- Senses the push on a robot fingertip in three directions, as strain read by four pairs of silicon gauges on films of 2.3 × 1.4 mm.
- Datum: the front face of the collar that holds it; distances run forward along the finger.
- Collar: 5 mm bore, 4.8 mm deep, with four M2 set screws at 90°, 2.4 mm behind the face. The element's angle must be fixed.
- Fingertip shell: starts 0.5 mm ahead, with a 15.4 mm bore that ends at 5.5 mm. Four M1.6 screws on the diagonals at 3.1 mm. It may touch only the sensing side.
- Amplifier board: 1 mm thick, 15.2 mm wide at its rear end, which stands at 3.7 mm.
- Six 0.4 mm leads pass along the axis.
- Load: 10 N across the tip, 31.5 mm ahead.
- Dry room; fifteen a year.

Four signals can separate three directions if the load passes through four equal beams. I use a hub on a stem, a ring round it and a cross of beams between them. The shell is screwed to the ring only, so the whole push crosses the beams.

Each beam is 2 × 2 mm and 2.3 mm long between its windows, which just takes a gauge film. At 10 N the lever to the beams is 29.5 mm. Two opposite beams carry 32 N each and bend in an S, to 32 × 1.15 / 1.33 = 28 MPa. That is about a seventeenth of the yield of 7075. It strains the beam's ends by 0.04%, enough for silicon gauges placed near them.

Stem and ring are turned in one chucking so that they run true. Then four windows are milled, with 0.8 mm corner radii. A flat on the stem takes one set screw and fixes the angle. The stem has a 2.4 mm bore for the leads, and a slot across the ring holds the board.

The model, in CadQuery:

```python
"""Force element. It lies along x, which runs forward; the collar's front face is at x = 21.2."""

import cadquery as cq

LEAD_IN = 0.3
FIT = 0.02
COLLAR_END = 21.2
COLLAR_FLOOR = 16.4
COLLAR_SET_X = 18.8
STEM_D = 5
STEM_BORE = 2.4
STEM_FLAT = (2.2, 3)
FORCE_HUB_D = 6.4
FORCE_D = 15.4
FORCE_BORE = 11.8
FORCE_X, FORCE_END, BEAM_W, BEAM_T = 22.2, 26.7, 2, 2  # the beams bear 17 times the proof load
AMPLIFIER_X = 24.9
AMPLIFIER_SLOT = 1.1
CAP_SCREW_X = 24.3


def across(x):
    """Workplane (y, z) at x."""
    return cq.Workplane("YZ", origin=(x, 0, 0))


DIAGONALS = range(45, 360, 90)

stem, ring = (STEM_D - FIT) / 2, (FORCE_D - FIT) / 2
element = (
    cq.Workplane("XY")
    .polyline([
        (COLLAR_FLOOR, STEM_BORE / 2), (COLLAR_FLOOR, stem - LEAD_IN), (COLLAR_FLOOR + LEAD_IN, stem), (COLLAR_END, stem),
        (COLLAR_END, FORCE_HUB_D / 2), (FORCE_X, FORCE_HUB_D / 2), (FORCE_X, ring), (FORCE_END - LEAD_IN, ring), (FORCE_END, ring - LEAD_IN),
        (FORCE_END, FORCE_BORE / 2), (FORCE_X + BEAM_T, FORCE_BORE / 2), (FORCE_X + BEAM_T, STEM_BORE / 2),
    ])
    .close()
    .revolve(360, (0, 0, 0), (1, 0, 0))
)

# four beams stay between hub and ring
windows = (
    across(FORCE_X)
    .circle(FORCE_BORE / 2 - 0.2)
    .circle(FORCE_HUB_D / 2 + 0.2)
    .extrude(BEAM_T)
    .cut(across(FORCE_X).rect(FORCE_D, BEAM_W).extrude(BEAM_T))
    .cut(across(FORCE_X).rect(BEAM_W, FORCE_D).extrude(BEAM_T))
    .edges("|X")
    .fillet(0.8)
)
element = element.cut(windows)

# the gauge board stands in this slot
element = element.cut(across(AMPLIFIER_X).rect(2 * FORCE_D, AMPLIFIER_SLOT).extrude(FORCE_END - AMPLIFIER_X))

# a set screw on this flat clocks the beams
flat = cq.Workplane("XZ", origin=(COLLAR_SET_X, STEM_D, 0)).rect(STEM_FLAT[1], STEM_D).extrude(STEM_D - STEM_FLAT[0])
element = element.cut(flat)

screw_hole = (
    cq.Workplane("XY", origin=(CAP_SCREW_X, 0, FORCE_BORE / 2 - 0.4))
    .circle(1.6 / 2)
    .extrude((FORCE_D - FORCE_BORE) / 2 + 0.4)
)
for angle in DIAGONALS:
    element = element.cut(screw_hole.rotate((0, 0, 0), (1, 0, 0), angle))

result = element
```
